Design the handle of an 11 kg air tool. One gloved hand carries the tool by it and steadies it when it fires.

It goes on the front of a steel tank, a cylinder of 253 mm outside diameter with a 2.66 mm wall, and runs lengthwise. Datum: the tank's front line at mid-length. The surface is free for 110 mm each way along the tank and 40 mm above and below the line. The handle may stand out up to 60 mm. The hand needs 120 mm of length and 34 mm of depth.

Loads: 150 N straight outward when carried, and 400 N square to that and to the tank's axis when fired, without lasting bend. It is used outdoors, and we build 4,000 a year.

The firing load pushes the handle sideways, so a flat strap with its width in that direction suits it, and it is also kind to the palm. I take S355 strap, 25 x 3.42 mm.

Carrying bends the bar the weak way: at most 150 x 153 / 4 = 5,700 N mm on a section modulus of 47.6 mm³ with the edges rounded, or 120 MPa. Firing twists the legs: 3 x 7,600 / (25 x 3.42²) is about 78 MPa in shear, against some 205 at yield.

The strap is laser cut, rounded along its edges and bent four times at 3.5 mm radius. It is 156 mm long over the legs and 42 mm high, which leaves 149 mm between them and 38.6 mm for the fingers. The feet turn outward by 12 mm, where a torch reaches them. They are flat on a round tank, so the weld fills a gap of about 0.5 mm where the flat ends, which the rounded edge opens to 1.6 mm. It is powder coated with the tank.

The strap's long edges are rounded to 1 mm while it is still flat. When the tool fires, the hand takes the 400 N on such an edge. Square, as the laser leaves it, it can cut into the glove, and the powder coat is thin there.

The model, in OpenSCAD:

```openscad
// Carry handle. The origin is the datum on the tank's front line; x runs along the tank and z points straight out from it.

$fn = 96;

STRAP_T = 3.42;  // 10 gauge
STRAP_R = 3.5;   // inside radius of the bends
HANDLE_L = 156;
HANDLE_W = 25;
HANDLE_H = 42;
HANDLE_FOOT = 12;
EDGE_R = 1;  // the strap's long edges, rounded for the hand before it is bent

outer = HANDLE_L / 2;
inner = HANDLE_L / 2 - STRAP_T;
toe = HANDLE_L / 2 + HANDLE_FOOT;

bend_r = STRAP_R + STRAP_T;  // outside radius of the bends
eps = 0.01;  // overlap of the straights with the bends

// Cross-section of the strap: thickness along x, width along y
module section() {
    translate([STRAP_T / 2, 0])
        offset(r = EDGE_R)
            square([STRAP_T - 2 * EDGE_R, HANDLE_W - 2 * EDGE_R], center = true);
}

// Flat length of strap, from the origin along x, with its top at z = 0
module flat(length) {
    rotate([0, 90, 0])
        linear_extrude(height = length)
            section();
}

// Quarter bend about the y axis, from +x to +z
module bend() {
    rotate([90, 0, 0])
        rotate_extrude(angle = 90)
            translate([STRAP_R, 0])
                section();
}

union() {
    // grip
    translate([-(outer - bend_r) - eps, 0, HANDLE_H])
        flat(2 * (outer - bend_r + eps));

    for (m = [0, 1])
        mirror([m, 0, 0]) {
            // upper bend
            translate([outer - bend_r, 0, HANDLE_H - bend_r])
                bend();

            // leg
            translate([inner, 0, bend_r - eps])
                linear_extrude(height = HANDLE_H - 2 * bend_r + 2 * eps)
                    section();

            // lower bend
            translate([outer + STRAP_R, 0, bend_r])
                rotate([0, 180, 0])
                    bend();

            // foot
            translate([outer + STRAP_R - eps, 0, STRAP_T])
                flat(toe - outer - STRAP_R + eps);
        }
}
```
